A coolant tank sits on a metal tray, and this part must keep the joint between them tight. The tray's groove runs round a raised field of 738.5 x 47.5 mm with 6 mm corners. It is 6 mm wide, with 1.25 mm radii at its bottom. The tank's flat foot, 5.3 mm wide, comes down into the groove and is locked 2.6 mm above its floor. The joint sees hot glycol mix at up to 2 bar, from -40 to +110 °C, for the life of a truck. Two go into each radiator, so 40,000 are needed a year.

Long life in hot glycol and frost points to EPDM, here at about 50 Shore A. An endless moulded ring has no joint that could leak.

The section is an ellipse 4.2 wide and 3.6 high. Closed to 2.6 mm it loses 28% of its height, enough to keep pressing as the rubber takes a set. Its area is π/4 x 4.2 x 3.6 = 11.9 mm² in a room of about 14.9, so it fills 80% and can spread sideways without lifting the foot.

The ring is sized to hug the groove's inner wall, which locates it while the tank comes down. The two-plate mould parts at the widest line, so the flash lies at the sides and the top and bottom sealing faces stay clean.

CAD program (OpenSCAD, mm):

```openscad
// Gasket. An endless ring of elliptical section, drawn free; it hugs the groove's inner wall.

$fn = 96;

DECK_L = 738.5;
DECK_W = 47.5;
DECK_R = 6;
GASKET_W = 4.2;
GASKET_H = 3.6;

length = DECK_L + GASKET_W;
width = DECK_W + GASKET_W;
r = DECK_R + GASKET_W / 2;

// Sweeps an ellipse of size w x h along a rounded rectangle, corner by corner.
module elliptical_ring(length, width, r, w, h) {
    steps = $fn / 4;
    corners = [[1, 1], [-1, 1], [-1, -1], [1, -1]];
    sections = len(corners) * (steps + 1);

    points = [
        for (c = [0 : 3], i = [0 : steps], j = [0 : $fn - 1])
            let (
                a = 90 * (c + i / steps),
                t = 360 * j / $fn,
                reach = r + w / 2 * cos(t)
            )
            [
                corners[c][0] * (length / 2 - r) + reach * cos(a),
                corners[c][1] * (width / 2 - r) + reach * sin(a),
                h / 2 * sin(t)
            ]
    ];

    faces = [
        for (i = [0 : sections - 1], j = [0 : $fn - 1])
            let (
                next_i = (i + 1) % sections,
                next_j = (j + 1) % $fn
            )
            [
                i * $fn + j,
                i * $fn + next_j,
                next_i * $fn + next_j,
                next_i * $fn + j
            ]
    ];

    polyhedron(points = points, faces = faces, convexity = 4);
}

module gasket() {
    elliptical_ring(length, width, r, GASKET_W, GASKET_H);
}

gasket();
```
